A wafer grinder's wheel head, 260 kg in all, climbs a column on this slide plate, which joins guides, feed screw and spindle holder. From the midpoint between the two lower carriages, on the plate's back, four size 35 carriages, 100 mm wide, bear at x = ±130, z = 0 and 240, each with four M10 threads 82 x 62 apart; the ball nut's housing, 96 wide from z = 55 to 115, drives it with a rated 8.1 kN through M8 screws at x = ±36, z = 78 and 108; and in front the holder, 370 wide from z = −50 to 210, takes M12 bolts at x = ±160, z = 0, 90 and 180. The wheel's 300 N acts 352 mm in front of the back, the 130 mm stroke ends on Ø25 buffers at x = 202.5, 26 mm behind the back, their faces 170 mm apart, the left edge carries chain, scale reader and grease fittings, and 40 a year are needed.

The plate sits in the loop between wheel and wafer, so I use grey iron for its damping, cast from a foam pattern. It measures 370 x 360 x 40 mm without its lug, and 405 x 360 x 82 mm with it.

The feed screw's axis lies 48 mm behind the plate's back, so the wheel's push makes 300 N x 0.4 m = 120 N m. Over 240 mm between carriages and two rails, that is 250 N on each.

Carriages and holder bear on two side strips, 110 mm wide. The middle lies 3 mm lower on both faces, apart from a pad for the nut's housing, so little has to be milled and the parts can't rock on it. The carriage screws' heads are sunk 11 mm, because the holder lies over some of them. Its M12 threads run through the full 40 mm.

A lug on the right reaches back between the buffers. It is 40 mm high, which leaves 130 mm of the 170 for travel. A thread in the top edge takes an eye bolt.

The part in build123d (millimetres):

```python
"""Lift plate. The origin is in the middle of its lower edge, in the plane of the front strips, with y to the back; the brief's datum is at (0, 40, 60)."""

from build123d import *

UP, DOWN, RIGHT, LEFT, BACK, FRONT = (0, 0, 1), (0, 0, -1), (1, 0, 0), (-1, 0, 0), (0, 1, 0), (0, -1, 0)
CUT = Mode.SUBTRACT


def pm(half, about=0):
    return about - half, about + half


def grid(xs, ys, zs):
    """Every point with one of these x, y and z; each is a number or several."""
    xs, ys, zs = (v if isinstance(v, (tuple, list)) else (v,) for v in (xs, ys, zs))
    return [(x, y, z) for x in xs for y in ys for z in zs]


def level(points, z):
    return [(p[0], p[1], z) for p in points]


G14, G14_PITCH = 13.157, 1.337  # ISO 228 G1/4
PITCH = {3: 0.5, 4: 0.7, 5: 0.8, 6: 1, 8: 1.25, 10: 1.5, 12: 1.75, G14: G14_PITCH, 16: 2, 20: 2.5}
CLEAR = {3: 3.4, 4: 4.5, 5: 5.5, 6: 6.6, 8: 9, 10: 11, 12: 13.5, 16: 17.5}
COUNTERBORE = {4: 8, 5: 10, 6: 11, 8: 14, 10: 18, 12: 20}
BED_WAIST = 290
COLUMN_FACE = 900
RELIEF = 3  # machined pads stand so far off the skin of the slides
RAIL_35 = dict(w=34, h=29, waist=25, pitch=80, holes=7, length=520, screw=8, sink=12, top=48, gap=7.5, wide=100, body=68, flange=18, long=112.4, block=80, along=62, across=82, thread=10)
GREASE_BLOCK_T = 17
GREASE_BLOCK_SCREWS = grid(0, pm(14), GREASE_BLOCK_T)
LUG_W = 35
LUG_L = 40
CHUCK_TOP = 1020
HEAD_RISE = 60
HEAD_Z = CHUCK_TOP + HEAD_RISE
FEED_RAIL_X = 130
H_CARRIAGES = (275, 515)
LIFT_HALF, LIFT_T, H_LIFT = 185, 40, (215, 575)
LIFT_TOOLING_HOLES = grid(pm(50), 0, (H_LIFT[0] + 15, H_LIFT[1] - 15))
LIFT_BACK = COLUMN_FACE - RAIL_35["top"]
LIFT_FRONT = LIFT_BACK - LIFT_T
HOLDER_BOLTS = grid(pm(160), 0, (275, 365, 455))
H_NUT, NUT_HOUSING_H, H_LUG, H_SCALE, H_CHAIN = 330, 60, 395, 395, 545
NUT_HOUSING_SCREWS = grid(pm(36), 0, pm(15, H_NUT + 38))
ANGLE_T = 6
ANGLE_SCREWS = grid(-ANGLE_T, -24, pm(10))


def facing(point, way, x=None):
    """A place with its z along way; on an upright wall its y points up."""
    return Location(Plane(point, x_dir=x or (RIGHT if way[2] else Vector(UP).cross(Vector(way))), z_dir=way))


def block(xs, ys, zs, mode=Mode.ADD):
    with Locations(tuple(sum(v) / 2 for v in (xs, ys, zs))):
        Box(*(abs(v[1] - v[0]) for v in (xs, ys, zs)), mode=mode)


def rounds(points, way, d, length, mode=Mode.ADD):
    with Locations(*[facing(p, way) for p in points]):
        Cylinder(d / 2, length, align=(Align.CENTER, Align.CENTER, Align.MIN), mode=mode)


def prism(points, way, outline, length, mode=Mode.ADD):
    """An outline, standing on each point and drawn out along way."""
    with BuildPart() as body:
        extrude(outline, amount=length, dir=UP)
    with Locations(*[facing(p, way) for p in points]):
        add(body.part, mode=mode)


def pad(points, way, w, h, length, r=0, mode=Mode.ADD):
    with BuildSketch() as outline:
        RectangleRounded(w, h, r) if r else Rectangle(w, h)
    prism(points, way, outline.sketch, length, mode)


def drill(points, way, d, depth):
    rounds(points, way, d, depth, CUT)


def tap(points, way, size, depth, through=False, core=drill):
    """Metric coarse and pipe threads; a blind one's core hole goes three pitches further."""
    drill(points, way, size, depth)
    if not through:
        core(points, way, size - PITCH[size], depth + 3 * PITCH[size])


def counterbore(points, way, size, depth, sink):
    drill(points, way, CLEAR[size], depth)
    drill(points, way, COUNTERBORE[size], sink)


def carriage_holes(rail, z):
    return grid(pm(rail["along"] / 2), pm(rail["across"] / 2), z)


def spots(places, points):
    """Points given on placed pieces, in the frame that these are placed in."""
    return [tuple((place * Pos(p)).position) for place in places for p in points]


SIDES = ((1, RIGHT), (-1, LEFT))
LIFT = Pos(0, LIFT_FRONT, HEAD_Z)
GREASE_BLOCKS = [facing((-BED_WAIST, 1110, 430), LEFT), facing((-LIFT_HALF, LIFT_FRONT + 12, HEAD_Z + 450), LEFT)]  # the first is on the machine's bed, the second on this plate's left edge

with BuildPart() as plate:
    with Locations((0, 0, -H_LIFT[0])):
        block(pm(LIFT_HALF), (RELIEF, LIFT_T - RELIEF), H_LIFT)
        for s, _ in SIDES:
            block((s * (FEED_RAIL_X - 55), s * LIFT_HALF), (0, LIFT_T), H_LIFT)  # for the holder in front and the carriages behind
        pad([(0, LIFT_T, H_NUT + NUT_HOUSING_H / 2)], FRONT, 96, NUT_HOUSING_H + 10, RELIEF, 5)
        drill(LIFT_TOOLING_HOLES, BACK, CLEAR[8], LIFT_T)
        block((LIFT_HALF, LIFT_HALF + LUG_W), (RELIEF, COLUMN_FACE - LIFT_FRONT - 6), pm(LUG_L / 2, H_LUG))  # stop lug
        block((LIFT_HALF, LIFT_HALF + RELIEF), (LIFT_T - RELIEF, COLUMN_FACE - LIFT_FRONT), pm(LUG_L / 2, H_LUG), CUT)  # run-out for the face mill
        seats = [(x + dx, 0, h + dz) for x in pm(FEED_RAIL_X) for h in H_CARRIAGES for dz, dx, _ in carriage_holes(RAIL_35, 0)]
        counterbore(seats, BACK, 10, LIFT_T, 11)
        counterbore(NUT_HOUSING_SCREWS, BACK, 8, LIFT_T, 10)
        tap(HOLDER_BOLTS, BACK, 12, LIFT_T, through=True)
        tap([(-LIFT_HALF, LIFT_T + y, H_CHAIN + z) for _, y, z in ANGLE_SCREWS], RIGHT, 6, 12)
        tap(grid(-LIFT_HALF, LIFT_T / 2, pm(8, H_SCALE)), RIGHT, 5, 12)
        tap(spots([LIFT.inverse() * GREASE_BLOCKS[1]], level(GREASE_BLOCK_SCREWS, 0)), RIGHT, 4, 10)
        tap([(0, LIFT_T / 2, H_LIFT[1])], DOWN, 12, 22)  # for an eye bolt

result = plate.part
```
